This part ties the fixed ring of a wrist reducer to the side of a robot's forearm and closes that end; 300 are needed a year. Measure from the reducer axis and the forearm's flat face, with 0° toward the motor, counter-clockwise from outside: the face has a round end of radius 55 mm, eight M4 threads on a 91 mm circle from 0°, and two 4 mm dowels on the same circle at 67.5° and 247.5°, standing 8 mm out. The reducer's ring is 61 mm in diameter, stands 5 mm proud and has sixteen M3 threads on 54 mm from 11.25°; a 24 mm pulley on its shaft reaches 21 mm above the face, and its 6 mm belt leaves toward 0° with its top at 19.5 mm and its runs between 9 and 11.3 mm off the centre line. A 27 mm high cover begins 57.3 mm from the axis, the torque peaks at 43 N·m, and the part comes off at every belt change and must return to the same place.

The plate has to carry torque and also leave a tunnel for a moving belt, so I mill it from 6061 plate, 27 mm high to meet the cover.

A 61 mm recess, 5 mm deep, centres the reducer's ring. One dowel enters a round hole and the other a 4 × 5 mm radial slot, so the plate goes back to one place without fighting the dowels' spacing.

A 27 mm pocket, 22.5 mm deep, leaves 1.5 mm round and over the pulley. Two 5 mm grooves, 22 mm deep, give each belt run about 1.3 mm per side.

At 43 N·m the sixteen M3 screws carry 43 / 0.027 / 16 = 100 N each. Their heads sit 3.5 mm below the top. The M4 heads sit lower, at 16 mm, so a 9 mm bevel can run round the outer edge above them.

CAD program (FreeCAD, mm):

```python
"""Wrist end plate."""

import math
import FreeCAD as App
import Part
from FreeCAD import Vector

PZ = Vector(0, 0, 1)
CLEAR = {3: 3.4, 4: 4.5, 5: 5.5, 6: 6.6, 8: 9, 10: 11, 12: 13.5}
DRILL_POINT = 140
LEAD = 0.5  # lead-in chamfer
DOWEL_SLOT = 1  # the second dowel of a pair has this room along the line to the first
FORK_R = 55
FORK_Y = 46
COVER_H = 27
COVER_SEAT = 16
COVER_SEAM = 57
END_PCD = 91
END_DOWEL, END_DOWEL_DEPTH = 4, 9
BEND_RING = 61
BEND_RING_PCD = 54
BEND_L = 25
BEND_SEAT = 26


def polar(r, angle):
    return r * math.cos(math.radians(angle)), r * math.sin(math.radians(angle))


def circle(d, n, start=0):
    return [polar(d / 2, start + 360 * k / n) for k in range(n)]


def drill_point(d):
    return d / 2 / math.tan(math.radians(DRILL_POINT / 2))


def screw_holes(points, d, spot, seat):
    """Through holes, with a flat seat of diameter spot cut down to the height seat."""
    holes = []
    for x, y in points:
        holes.append(Part.makeCylinder(d / 2, COVER_H, Vector(x, y, 0)))
        holes.append(Part.makeCylinder(spot / 2, COVER_H - seat, Vector(x, y, seat)))
    return holes


def oblong(at, d, depth):
    """A dowel's slot, H7 wide, that points to the middle of its face."""
    x, y = at
    r, half = d / 2, DOWEL_SLOT / 2
    wire = Part.Wire([
        Part.LineSegment(Vector(-half, -r, 0), Vector(half, -r, 0)).toShape(),
        Part.Arc(Vector(half, -r, 0), Vector(half + r, 0, 0), Vector(half, r, 0)).toShape(),
        Part.LineSegment(Vector(half, r, 0), Vector(-half, r, 0)).toShape(),
        Part.Arc(Vector(-half, r, 0), Vector(-half - r, 0, 0), Vector(-half, -r, 0)).toShape(),
    ])
    slot = Part.Face(wire).extrude(PZ * depth)
    slot.Placement = App.Placement(Vector(x, y, 0), App.Rotation(PZ, math.degrees(math.atan2(y, x))))
    return slot


END_DOWELS = circle(END_PCD, 2, 67.5)
END_RECESS = BEND_SEAT + BEND_L - FORK_Y
END_POCKET, BELT_GROOVE, BELT_GROOVE_AT, END_SCREW_SEAT, END_BEVEL = 22.5, (5, 22), 10.15, 23.5, 9  # for the pulley and the two runs of its belt


def end_plate_face():
    r = FORK_R - 0.1
    return Part.Face(Part.Wire([
        Part.Arc(Vector(0, r, 0), Vector(-r, 0, 0), Vector(0, -r, 0)).toShape(),
        Part.LineSegment(Vector(0, -r, 0), Vector(COVER_SEAM, -r, 0)).toShape(),
        Part.LineSegment(Vector(COVER_SEAM, -r, 0), Vector(COVER_SEAM, r, 0)).toShape(),
        Part.LineSegment(Vector(COVER_SEAM, r, 0), Vector(0, r, 0)).toShape(),
    ]))


end = end_plate_face().extrude(PZ * COVER_H)
rim = [e for e in end.Edges if abs(e.CenterOfMass.z - COVER_H) < 0.01 and e.CenterOfMass.x < COVER_SEAM - 1]
end = end.makeChamfer(END_BEVEL, rim)

# recess
end = end.cut(Part.makeCylinder(BEND_RING / 2, END_RECESS))
end = end.cut(Part.makeCone(BEND_RING / 2 + LEAD, BEND_RING / 2, LEAD))

# pulley pocket
end = end.cut(Part.makeCylinder(27 / 2, END_POCKET))

# dowel hole and slot
dowel_at = Vector(*END_DOWELS[0], 0)
dowel_hole = Part.makeCylinder(END_DOWEL / 2, END_DOWEL_DEPTH, dowel_at).fuse(
    Part.makeCone(END_DOWEL / 2, 0, drill_point(END_DOWEL), dowel_at + PZ * END_DOWEL_DEPTH))
end = end.cut(dowel_hole)
end = end.cut(oblong(END_DOWELS[1], END_DOWEL, END_DOWEL_DEPTH))

# fork screws and reducer screws
end = end.cut(screw_holes(circle(END_PCD, 8), CLEAR[4], 7.6, COVER_SEAT))
end = end.cut(screw_holes(circle(BEND_RING_PCD, 16, 11.25), CLEAR[3], 6, END_SCREW_SEAT))

# belt grooves, from the pulley pocket out through the seam
for s in (1, -1):
    corner = Vector(0, s * BELT_GROOVE_AT - BELT_GROOVE[0] / 2, 0)
    end = end.cut(Part.makeBox(2 * COVER_SEAM, BELT_GROOVE[0], BELT_GROOVE[1], corner))

result = end.removeSplitter()
Part.show(result)
```
